This body holds the elbow drive of a robot arm and joins it to the upper arm. The joint's axis is z; the arm lies along x; they cross at the origin.

- Gear: Ø126, entering from z −89 and seated at −30, with twelve M5 screws on Ø113.
- Motor shaft: a Ø42 × 5 seal from z −30 and a Ø42 × 7 bearing ending at −15.
- Stator: Ø85 × 36, bonded in from z −12.
- Rear bearing plate: seated at z 31 by four M4 screws at radius 47, ±75° and ±150° from x.
- Drive board: an oval 110 × 134 at z 76, reaching 79 mm toward −x.
- Cap: on a rim at z 76, M4 screws at (47, ±41) and (−59, ±53).
- Upper arm: a spigot Ø118 × 14 with its shoulder at x 85, twelve radial M4 screws 6.5 mm from it, a 5 mm dowel, and a 13 mm rubber band over the screws.
- Peak torque 400 N m; 360 a year.

A barrel for the drive and a side branch for the arm make a hollow shape that would be mostly chips if milled. At 360 a year I sand-cast it in A356 round one core, with 5 mm walls, and machine the seats.

A web between gear and motor, 15 mm thick round the shaft and 18 mm at the gear's screws, carries the gear's threads, the shaft seal and the front bearing. Behind it a 6 mm sleeve holds the stator, with a rib at each of the rear plate's screws; two of the ribs reach the barrel. From z −69 up to the cap the barrel is drawn out by 26 mm to an oval, on the side where the board reaches out.

The branch is bored for the spigot, notched for its dowel and turned down by 1.5 mm for the band. At 400 N m the most loaded radial screw takes 2 × 400 / (12 × 0.059) = 1.1 kN, about 130 MPa in M4.

The web is the heaviest section, three times as thick as the walls that surround it, and the four rim bosses are heavier than the wall beside them. Both need risers or chills in the mould.

CAD program (build123d, mm):

```python
"""Medium housing."""

import math
from functools import cache
from types import SimpleNamespace
from build123d import *

BAND_T = 1.5
GASKET_GAP = 0.85
CAST_STOCK, CAST_FILLET = 2, 2.5
SLIP = 0.04
BOND = 0.08
PCB_T = 1.6
BEARING_W, TUBE_BEARING_W = 7, 4
CARRIER_T = 8
CARRIER_SPIGOT = 3
CARRIER_ANGLES = (75, 150, -150, -75)
CAP_ANGLES = (41, 122)  # of the rim screws, on the barrel's round and on the swell's
LARGE = SimpleNamespace(
    name="Large", r=87, swell=32, out=100, step=-84, seam=88, top=116, branch=104, branch_r=80, collar=16, band=15,
    cap_round=8, cap_inset=7.5, cap_m=4, cap_screw=25, grooves=7, groove_w=5, groove_depth=3, groove_pitch=11, groove_x=46, field_x=-30, field_r=67, field_corner=12,
    wall=6, cap_floor=6, socket_r=73, spigot=15, play=0.07, radial_m=5, radial_screw=16, screws=12, key=(5, 10), key_out=4, key_z=4,
    gear=40, ratio=120, gear_r=80, seal_w=6, cross_w=20, cross_split=64, cross_bore=48, ring_m=6, ring_screw=65, ring_sink=8, inner_screw=25,
    web=-31, web_t=15, floor=-11, teeth_w=24, cup_r=51, boss_r=34, boss_z=-84, boss_h=14, boss_circle=24, boss_m=8, boss_screw=25, pin=(6, 22), pin_circle=27.5, flange_t=14, recess_r=47,
    stator_r=57.5, stator_h=39, rotor_r=37, sleeve=6.5, seat=33, carrier_m=4, watts=1200, rated=380, peak=750, speed=120,
    bearing="6808", shaft_r=20, bearing_r=26, shaft_bore=15, flats=36, shaft_seal=5, tube_r=12.5, tube_wall=1.5, tube_bearing="6705", tube_bearing_r=16, tube_seal_r=16, tube_seal=4,
    brake_r=40, brake_h=22, brake_screw=30, brake_nm=6, ring_r=26, pillar_r=45, pillar=30, riser=10, board="Large", core=4, bus=4, lead=7,
    grams=dict(spline=1900, flex=450, wave=600, outer=950, inner=750, stator=1050, rotor=380, brake=650, disc=30),
)
MEDIUM = SimpleNamespace(
    name="Medium", r=69, swell=26, out=89, step=-69, seam=76, top=105, branch=85, branch_r=65, collar=16, band=13,
    cap_round=6, cap_inset=6.5, cap_m=4, cap_screw=25, grooves=6, groove_w=5, groove_depth=3, groove_pitch=10, groove_x=34, field_x=-23, field_r=54, field_corner=10,
    wall=5, cap_floor=6, socket_r=59, spigot=14, play=0.06, radial_m=4, radial_screw=12, screws=12, key=(5, 10), key_out=4, key_z=4,
    gear=32, ratio=120, gear_r=63, seal_w=5, cross_w=16, cross_split=50, cross_bore=37, ring_m=5, ring_screw=55, ring_sink=7, inner_screw=20,
    web=-30, web_t=15, floor=-12, teeth_w=20, cup_r=41, boss_r=28, boss_z=-75, boss_h=11, boss_circle=20, boss_m=6, boss_screw=20, pin=(5, 18), pin_circle=23, flange_t=12, recess_r=36,
    stator_r=42.5, stator_h=36, rotor_r=27, sleeve=6, seat=31, carrier_m=4, watts=700, rated=170, peak=400, speed=120,
    bearing="6806", shaft_r=15, bearing_r=21, shaft_bore=12, flats=27, shaft_seal=5, tube_r=10, tube_wall=1, tube_bearing="6704", tube_bearing_r=13.5, tube_seal_r=13, tube_seal=4,
    brake_r=35, brake_h=19, brake_screw=25, brake_nm=3, ring_r=22, pillar_r=45, pillar=25, riser=10, board="Large", core=3.3, bus=4, lead=5,
    grams=dict(spline=1000, flex=220, wave=300, outer=520, inner=400, stator=560, rotor=190, brake=420, disc=25),
)
SMALL = SimpleNamespace(
    name="Small", r=45, swell=17, out=72, step=-60, seam=50, top=72, branch=58, branch_r=41, collar=10, band=10,
    cap_round=4, cap_inset=5, cap_m=3, cap_screw=20, grooves=5, groove_w=3, groove_depth=2, groove_pitch=6, groove_x=20, field_x=-9, field_r=35, field_corner=7,
    wall=4, cap_floor=4.5, socket_r=36.5, spigot=11, play=0.05, radial_m=3, radial_screw=10, screws=8, key=(3, 8), key_out=2.5, key_z=3,
    gear=20, ratio=100, gear_r=40, seal_w=4, cross_w=12, cross_split=30, cross_bore=21, ring_m=3, ring_screw=40, ring_sink=5, inner_screw=16,
    web=-27, web_t=13, floor=-15, teeth_w=14, cup_r=26, boss_r=17.5, boss_z=-61, boss_h=8, boss_circle=12, boss_m=4, boss_screw=16, pin=(3, 14), pin_circle=14, flange_t=10, recess_r=19,
    stator_r=30, stator_h=24, rotor_r=19, sleeve=4, seat=18, carrier_m=3, watts=250, rated=50, peak=100, speed=180,
    bearing="6804", shaft_r=10, bearing_r=16, shaft_bore=8, flats=18, shaft_seal=4, tube_r=7.5, tube_wall=1, tube_bearing="6702", tube_bearing_r=10.5, tube_seal_r=10.5, tube_seal=3,
    brake_r=24, brake_h=13, brake_screw=20, brake_nm=1, ring_r=16, pillar_r=28, pillar=18, riser=8, board="Small", core=2.2, bus=3, lead=4,
    grams=dict(spline=300, flex=60, wave=90, outer=160, inner=110, stator=220, rotor=70, brake=130, disc=8),
)
for s in (LARGE, MEDIUM, SMALL):
    s.neck_r = s.r - 1.5
    s.face = -s.out - s.collar  # the output flange's shoulder, on which the next piece stops
    s.radial_z = s.band / 2  # of the radial screws, from that shoulder
    s.notch_w, s.notch_depth = s.key[0] + SLIP, s.key_z + s.key[0] / 2 + 0.5  # for the dowel that clocks a spigot in its socket
    s.cross_z = -s.out + s.seal_w + 1
    s.outer_circle = (s.gear_r + s.cross_split) / 2
    s.inner_circle = (s.cross_split + s.cross_bore) // 2
    s.web_top = s.web + s.web_t
    s.stator_z = s.web_top + 3
    s.carrier_circle = s.stator_r + (4.5 if s.carrier_m == 4 else 3)
    s.carrier_r = s.carrier_circle + s.carrier_m
    s.rear_bearing = s.seat - CARRIER_SPIGOT
    s.brake_z = s.seat + CARRIER_T
    s.brake_circle = s.brake_r - 4
    s.head_z = s.brake_z + s.pillar
    s.board_z = s.head_z + PCB_T + s.riser
    s.wave_z = s.web - s.teeth_w + 2
    s.tube_z = s.boss_z - s.flange_t + 2
    s.tube_top = s.head_z + 2 * TUBE_BEARING_W
    s.cap_z = s.seam + GASKET_GAP
    s.cap_seat = s.seam + s.cap_screw - 2 * s.cap_m  # under the heads of the cap's screws
    s.rim_boss_r, s.rim_boss_h = s.cap_inset - 1, 4.5 * s.cap_m  # the housing's bosses for those screws
PITCH = {3: 0.5, 4: 0.7, 5: 0.8, 6: 1, 8: 1.25, 12: 1.75, 16: 2}
TAP_DRILL = {3: 2.5, 4: 3.3, 5: 4.2, 6: 5, 8: 6.8, 12: 10.2, 16: 14}
CLEARANCE = {3: 3.4, 4: 4.5, 5: 5.5, 6: 6.6, 8: 9, 12: 13.5}
SUNK = 0.4  # a countersunk head lies so far under the face
UP, DOWN = (0, 0, 1), (0, 0, -1)


def polar(r, angle, z=0.0):
    return (r * math.cos(math.radians(angle)), r * math.sin(math.radians(angle)), z)


def spaced(count, offset=0.0):
    return [(k + offset) * 360 / count for k in range(count)]


def frame(origin=(0, 0, 0), x=None, z=UP):
    return Plane(origin, x_dir=x, z_dir=z).location


def chamfered(points):
    """The corners of a profile; a third number at a corner is its chamfer."""
    out = []
    for k, (r, z, *size) in enumerate(points):
        if not size:
            out.append((r, z))
        for other in (points[k - 1], points[(k + 1) % len(points)]) if size else ():
            reach = math.dist((r, z), other[:2])
            out.append((r + (other[0] - r) * size[0] / reach, z + (other[1] - z) * size[0] / reach))
    return out


def outline(points, plane=Plane.XY):
    """A closed sketch through the points; a third number at a corner is its radius."""
    with BuildSketch(plane) as sketch:
        with BuildLine():
            Polyline([p[:2] for p in points], close=True)
        make_face()
        for x, y, radius in (p for p in points if len(p) > 2):
            fillet(sketch.vertices().sort_by_distance((x, y, 0))[0], radius)
    return sketch.sketch


def profile(points):
    """Half the section of a round piece, as (radius, z)."""
    return outline(chamfered(points), Plane.XZ)


def ring(inner, outer, z0, z1, edge=0.0):
    return profile([(r, z, edge) if edge and r else (r, z) for r, z in ((inner, z0), (outer, z0), (outer, z1), (inner, z1))])


def oval(r, swell, z=0.0):
    """A barrel's outline, drawn out by the swell on the side away from the branch."""
    with BuildSketch(Plane.XY.offset(z)) as sketch:
        with Locations((-swell / 2, 0)):
            SlotCenterToCenter(swell, 2 * r)
    return sketch.sketch


def hole(at, along, d, depth, **more):
    """One line of a hole table. The depth is that of the full diameter; "flat" holes have no drill's point."""
    return dict(at=tuple(at), along=tuple(along), d=d, depth=depth, **more)


def tapped(at, along, m, length, pitch=None):
    """A thread of that length, drilled three pitches deeper."""
    fine = dict(pitch=pitch) if pitch else {}
    return hole(at, along, m - pitch if pitch else TAP_DRILL[m], length + 3 * (pitch or PITCH[m]), tap=m, tap_depth=length, **fine)


def countersunk(at, along, m, depth):
    return hole(at, along, CLEARANCE[m], depth, countersink=2.24 * m + 2 * SUNK)


def drill(holes):
    """Cuts the holes of a table from the piece that is being built."""
    tools = []
    for h in holes:
        r, depth = h.get("ream", h["d"]) / 2, h["depth"]
        wall = [(r, 0)]
        if "tap" in h:
            wall = [(h["tap"] / 2, 0), (h["tap"] / 2, h["tap_depth"]), (r, h["tap_depth"])]
        if "countersink" in h:
            wall = [(h["countersink"] / 2, 0), (r, h["countersink"] / 2 - r)]
        point = 0 if h.get("flat") else r / math.tan(math.radians(59))
        tools.append(frame(h["at"], z=h["along"]) * drill_body(((0, 0), *wall, (r, depth), (0, depth + point))))
    for size in sorted({h["d"] for h in holes}):
        add([tool for tool, h in zip(tools, holes) if h["d"] == size], mode=Mode.SUBTRACT)


@cache
def drill_body(points):
    return Solid.revolve(Face(Wire.make_polygon([(r, 0, z) for r, z in points])), 360, Axis.Z)


def moved(holes, place):
    """A hole table as it lies in another frame."""
    plane = Plane(place)
    return [{**h, "at": tuple(plane.from_local_coords(h["at"])), "along": tuple(plane.from_local_coords(h["along"]) - plane.origin)} for h in holes]


def round_piece(points, holes=()):
    with BuildPart() as piece:
        revolve(profile(points), Axis.Z)
        drill(holes)
    return piece.part


def branch_frame(s):
    """On the branch's end face, z pointing out."""
    return frame((s.branch, 0, 0), x=DOWN, z=(1, 0, 0))


def socket_profile(s):
    """What the lathe takes from a socket whose face lies at z = 0: its bore, and the rebate for the band."""
    bore = [(0, 0), (s.socket_r + 0.5, 0), (s.socket_r, -0.5), (s.socket_r, -s.spigot - 1), (0, -s.spigot - 1)]
    rebate = [(s.branch_r - BAND_T, 0), (s.branch_r + 1, 0), (s.branch_r + 1, -s.band), (s.branch_r - BAND_T, -s.band)]
    return bore, rebate


def socket_holes(s, r=None):
    r = r or s.branch_r - BAND_T
    return [countersunk(polar(r, a, -s.radial_z), polar(-1, a), s.radial_m, r - s.socket_r + 1) for a in spaced(s.screws, 0.5)]


def cap_screws(s, inward=0.0):
    near, far = (polar(s.r - s.cap_inset - inward, a) for a in CAP_ANGLES)
    return [(x, side * y) for x, y in ((near[0], near[1]), (far[0] - s.swell, far[1])) for side in (1, -1)]


def cap_room(s, z, boss):
    """The inside of a housing's rim or a cap, with a boss at each rim screw."""
    with BuildSketch(Plane.XY.offset(z)) as sketch:
        add(oval(s.r - s.wall, s.swell))
        with Locations(cap_screws(s)):
            Circle(boss, mode=Mode.SUBTRACT)
        fillet([v for v in sketch.vertices() if any(abs(math.dist((v.X, v.Y), p) - boss) < 1e-3 for p in cap_screws(s))], s.cap_m + 2.5)
    return sketch.sketch


def rim_holes(s):
    return [tapped((x, y, s.seam), DOWN, s.cap_m, 2.5 * s.cap_m) for x, y in cap_screws(s)]


def skin(s, neck_r, out, stock=0.0):
    """Barrel, swell, neck and branch. With stock, the faces that are machined stand so much further out."""
    with BuildPart() as body:
        extrude(oval(s.r, s.swell, s.step - stock), s.seam - s.step + 2 * stock, dir=UP)
        with BuildSketch(Plane.YZ):
            Circle(s.branch_r)
        extrude(amount=s.branch + stock)
        fillet([e for e in body.edges() if e.geom_type == GeomType.BSPLINE], 3)
        revolve(ring(0, neck_r + stock, -out - stock, s.step - stock), Axis.Z)
    return body.part


def housing_room(s, stock=0.0, prints=0.0):
    """The cored room round the motor's sleeve, in the swell and in the branch"""
    rim = s.seam - s.rim_boss_h
    with BuildPart() as room:
        extrude(oval(s.r - s.wall, s.swell, s.floor), rim - s.floor, dir=UP)
        fillet(room.edges().group_by(Axis.Z)[0], CAST_FILLET)
        extrude(cap_room(s, rim, s.rim_boss_r), s.seam - rim + stock + prints, dir=UP)
        with BuildPart(mode=Mode.PRIVATE) as pockets:
            with BuildSketch(Plane.YZ):
                Circle(s.socket_r - CAST_STOCK)
            extrude(amount=s.branch + stock + prints)
            revolve(ring(0, s.r - 0.5, -s.out, s.floor), Axis.Z, mode=Mode.SUBTRACT)
        add(pockets.part)
        with BuildPart():
            with BuildSketch(Plane.XY.offset(s.step + s.wall)) as crescent:
                add(oval(s.r - s.wall, s.swell))
                Rectangle(2 * s.r, 1.3 * s.r, align=(Align.MAX, Align.CENTER), mode=Mode.INTERSECT)
                Circle(s.r - 0.5, mode=Mode.SUBTRACT)
                fillet(crescent.vertices().filter_by(lambda v: abs(v.Y) > s.r / 2), CAST_FILLET + 0.5)
            fillet(extrude(amount=s.floor + 2 * CAST_FILLET - s.step - s.wall).edges().group_by(Axis.Z)[0], CAST_FILLET)
        sleeve = s.stator_r + s.sleeve
        foot = [(sleeve + CAST_FILLET + 0.5, s.floor - 1), (sleeve + CAST_FILLET + 0.5, s.floor), (sleeve, s.floor, CAST_FILLET)]
        revolve(outline([(0, s.floor - 1), *foot, (sleeve, s.seat + CAST_STOCK), (0, s.seat + CAST_STOCK)], Plane.XZ), Axis.Z, mode=Mode.SUBTRACT)
        with BuildSketch(Plane.XY.offset(s.floor)):
            for angle in CARRIER_ANGLES:
                with Locations(Rot(0, 0, angle)):
                    Rectangle(s.r - s.wall / 2 if abs(angle) < 90 else s.carrier_r + 2, 2.5 * s.carrier_m, align=(Align.MIN, Align.CENTER))
        extrude(amount=s.seat + CAST_STOCK - s.floor, mode=Mode.SUBTRACT)
    return room.part


def gear_bore(s):
    """From the output end: the seat of the gear and its bearing, then the shaft seal's"""
    return [(s.gear_r + 0.5, -s.out), (s.gear_r, -s.out + 0.5), (s.gear_r, s.web), (s.bearing_r + 0.5, s.web), (s.bearing_r, s.web + 0.5),
            (s.bearing_r, s.web + s.shaft_seal), (s.bearing_r - 2, s.web + s.shaft_seal), (s.bearing_r - 2, s.web_top - BEARING_W)]


def motor_bore(s):
    """From the cap's end: the seats of carrier, stator and front bearing"""
    r, seat = s.stator_r + BOND / 2, s.bearing_r + SLIP / 2
    return [(s.carrier_r + 0.3, s.seat + CAST_STOCK + 1), (s.carrier_r + 0.3, s.seat), (r + 0.5, s.seat), (r, s.seat - 0.5), (r, s.stator_z), (r - 2, s.stator_z), (r - 2, s.web_top),
            (seat + 0.5, s.web_top), (seat, s.web_top - 0.5), (seat, s.web_top - BEARING_W), (s.bearing_r - 2, s.web_top - BEARING_W)]


def housing_holes(s):
    grip = s.web - s.cross_z - s.ring_sink
    gear = [tapped(polar(s.outer_circle, a, s.web), UP, s.ring_m, s.ring_screw - grip + 2 * PITCH[s.ring_m]) for a in spaced(s.screws)]
    carrier = [tapped(polar(s.carrier_circle, a, s.seat), DOWN, s.carrier_m, 10) for a in CARRIER_ANGLES]
    return gear + carrier + rim_holes(s) + moved(socket_holes(s), branch_frame(s))


def cut_socket(s, place):
    for points in socket_profile(s):
        add(place * round_piece(points), mode=Mode.SUBTRACT)
    with Locations(place * Pos(s.socket_r - 1, 0, -s.notch_depth)):
        Box(s.branch_r - s.socket_r + 2, s.notch_w, s.notch_depth, align=(Align.MIN, Align.CENTER, Align.MIN), mode=Mode.SUBTRACT)  # under the band


@cache
def housing(size):
    s = SIZES[size]
    with BuildPart() as piece:
        add(skin(s, s.neck_r, s.out))
        add(housing_room(s), mode=Mode.SUBTRACT)
        bore = gear_bore(s) + motor_bore(s)[-2::-1]
        revolve(profile([(0, bore[0][1]), *bore, (0, bore[-1][1])]), Axis.Z, mode=Mode.SUBTRACT)
        cut_socket(s, branch_frame(s))
        drill(housing_holes(s))
    return piece.part


SIZES = {s.name: s for s in (LARGE, MEDIUM, SMALL)}

result = housing('Medium')
```
